Customers clip an action camera of up to 0.3 kg to the nose of their quadcopter; this is the craft's half of the hinge.

- Datum: top deck's upper face, craft's centre, x to the tail, y across. Sizes in mm.
- The camera's half has two fingers, which enter gaps of 3.2 between 3 mm prongs, on an M5 bolt across the craft. The knuckle is 15 round.
- M3 screws into posts under the deck, at (-69, ±16) and (-35.2, ±9.5). They also hold the deck, so they must stay tight.
- The battery's pad starts at x = -27.
- The deck's nose is notched for a tilting camera below, back to x = -69.5 on the centre line. Keep the notch open.
- Load: 0.3 kg at 6 g, about 18 N, with motor vibration and crashes.
- The bolt should tighten with one tool.
- 3,000 a year.

I mould it in TPU, which bends in a crash and softens vibration. The foot is 3 mm thick and follows the deck's nose, notch included, to spread the load over all four screws.

TPU creeps under a screw head, and these screws also hold the deck. Their holes are therefore 4.5 mm, to take steel sleeves 2 mm long. The seat round each is 2.2 mm thick, so the head stops on the sleeve and squeezes the TPU by 0.2 mm.

Three 3 mm prongs with 3.2 mm gaps stand at x = -59.3, between the front and rear screws. The bolt's axis is only 11 mm above the deck, to keep the camera low. A boss on one side holds an M5 nut in a hexagon pocket, so one key tightens the bolt.

The prongs and the foot's edge taper to leave the mould. Slides form the cross hole and the pocket.

The part in CadQuery (millimetres):

```python
"""Action mount. Three prongs on a foot that shares the four front screws; z = 0 is the top plate's face."""

import math
import cadquery as cq

FRONT_POST = (-69, 16)
MID_POST = (35.2, 9.5)
HORNS = [(-69.5, 4, 5), (-76.5, 8.5, 1.5), (-78.5, 11.5, 2), (-74, 18.8, 5), (-64.5, 21, 3.5), (-60, 14.5, 3), (-42, 14.5, 3), (-38, 16, 3)]
DRAFT = 1
LIMITER_D = 4.5
TPU_SEAT = 2.2
MOUNT_T = 3
MOUNT_BACK = [(-30.5, 15.3, 2), (-27.3, 12, 1.5), (-34.5, 3, 3)]
MOUNT_WINDOW = [(-48, 9), (-41, 3)]
FORK_X, FORK_H, FORK_D, PRONG_T, PRONG_GAP, FORK_HOLE = -59.3, 11, 15, 3, 3.2, 5.2  # standard action camera fork, M5 bolt
FORK_ROOT, FORK_BOSS_D, FORK_BOSS_H, FORK_NUT_AF, FORK_NUT_BOSS_D, FORK_NUT_H = 1.5, 9.5, 0.6, 8.1, 12, 2.5


def bend(before, p, after, r):
    """Start, middle and end of the arc that rounds the corner p."""
    a, b = (before - p).normalized(), (after - p).normalized()
    half = a.getAngle(b) / 2
    run = r / math.tan(half)
    return (p + a * run, p + (a + b).normalized() * (r / math.sin(half) - r), p + b * run) if run > 1e-6 else (p,)


def outline(plane, corners, radius=0):
    """A closed wire on plane through corners (x, y) or (x, y, radius), each rounded by its radius."""
    points = [cq.Vector(*c[:2]) for c in corners]
    arcs = [bend(points[k - 1], points[k], points[(k + 1) % len(points)], c[2] if len(c) > 2 else radius) for k, c in enumerate(corners)]
    wire = plane.moveTo(arcs[-1][-1].x, arcs[-1][-1].y)
    for arc in arcs:
        wire = wire.lineTo(arc[0].x, arc[0].y)
        if len(arc) == 3:
            wire = wire.threePointArc((arc[1].x, arc[1].y), (arc[2].x, arc[2].y))
    return wire.close()


def flip(corners, sx=1, sy=-1):
    return [(sx * c[0], sy * c[1], *c[2:]) for c in corners]


def both_sides(half):
    """One half's corners, and their mirror image across the centre line."""
    return list(half) + flip([c for c in reversed(half) if c[1] != 0])


def pair(spot):
    return [spot, *flip([spot])]


MOUNT_SCREWS = pair(FRONT_POST) + flip(pair(MID_POST), -1, 1)
FORK_W = 3 * PRONG_T + 2 * PRONG_GAP

r, lean = FORK_D / 2, math.tan(math.radians(DRAFT / 2)) * (FORK_H + FORK_D / 2 - MOUNT_T)

foot = outline(cq.Workplane("XY"), both_sides(HORNS + MOUNT_BACK)).extrude(MOUNT_T, taper=DRAFT)
window = outline(cq.Workplane("XY"), both_sides(MOUNT_WINDOW), 0.8).extrude(MOUNT_T, taper=-DRAFT)

side = [(r + FORK_ROOT + 0.5, MOUNT_T - 1, 0), (r + FORK_ROOT + 0.5, MOUNT_T, 0), (r + 0.25, MOUNT_T, FORK_ROOT), (r - 0.15, FORK_H + r, r - 0.2)]
fork = outline(cq.Workplane("XZ", origin=(FORK_X, 0, 0)), side + flip(side[::-1], -1, 1)).extrude(FORK_W, both=True)
prongs = cq.Workplane("YZ", origin=(FORK_X, 0, 0))
for y in (-PRONG_T - PRONG_GAP, 0, PRONG_T + PRONG_GAP):
    prongs = prongs.polyline([
        (y - PRONG_T / 2, MOUNT_T - 1),
        (y + PRONG_T / 2, MOUNT_T - 1),
        (y + PRONG_T / 2 - lean, FORK_H + r + 1),
        (y + lean - PRONG_T / 2, FORK_H + r + 1),
    ]).close()
fork = fork.intersect(prongs.extrude(FORK_D, both=True))

bolt = cq.Workplane("XZ", origin=(FORK_X, 0, FORK_H))
boss = bolt.workplane(offset=FORK_W / 2 - 1).circle(FORK_BOSS_D / 2).extrude(1 + FORK_BOSS_H)
nut_boss = bolt.workplane(offset=1 - FORK_W / 2).circle(FORK_NUT_BOSS_D / 2).extrude(-1 - FORK_NUT_H)  # holds an M5 nut
nut = bolt.workplane(offset=-FORK_W / 2).polygon(6, FORK_NUT_AF / math.cos(math.radians(30))).extrude(-FORK_NUT_H)
bolt_hole = bolt.circle(FORK_HOLE / 2).extrude(FORK_W, both=True)

mount = (
    foot.cut(window)
    .union(fork)
    .union(boss)
    .union(nut_boss)
    .cut(nut)
    .cut(bolt_hole)
    .copyWorkplane(cq.Workplane("XY", origin=(0, 0, MOUNT_T)))
    .pushPoints(MOUNT_SCREWS)
    .cboreHole(LIMITER_D, 6, MOUNT_T - TPU_SEAT)
)

result = mount
```
